A heavy cast-iron bracket swings through 45° on a flat steel track, and needs a pivot that both centres it and holds it down. With the track's top as datum, the bracket's hub has a 60 mm bore and a flat top face at 55 mm; an M20 x 70 socket screw, its head 30 mm across and 20 mm high, enters a tapped hole through the 20 mm track on the same axis. Someone leaning on the machine's far end can lift the hub with up to 5 kN. The swing is slow and by hand, and 300 pivots are needed a year.

The bracket must turn while the screw stays tight, so the screw clamps this sleeve to the track and the hub runs round it. The body is 59.94 mm in the 60 mm bore, which lets it turn with little shake. It is 55.1 mm long under the flange, 0.1 mm more than the hub, so tightening the screw never locks the bracket.

The 76 mm flange, 7.9 mm thick, holds the hub down. Its ring of contact is about 1700 mm², so 5 kN gives 3 MPa.

A 21 mm bore passes the screw, and a 32 mm counterbore 23 mm deep sinks the head below the flange. The head then seats 40 mm above the track, so the 70 mm screw fills the whole 20 mm of thread and runs 10 mm past it.

I turn it from C45, which runs well against cast iron and needs no hardening at this speed.

CAD program (CadQuery, mm):

```python
"""Pivot sleeve, upright; the track's top, the brief's datum, lies at z = 510."""

import cadquery as cq

TRACK_Z = 510
HUB_Z = 565

result = (
    cq.Workplane("XY", origin=(0, 0, TRACK_Z))
    .circle(59.94 / 2)
    .extrude(HUB_Z + 0.1 - TRACK_Z)
    .faces(">Z")
    .workplane()
    .circle(76 / 2)
    .extrude(8 - 0.1)
    .faces("<Z or >Z")
    .edges()
    .chamfer(0.5)
    .faces(">Z")
    .workplane()
    .cboreHole(21, 32, 15 + 8)
)
```
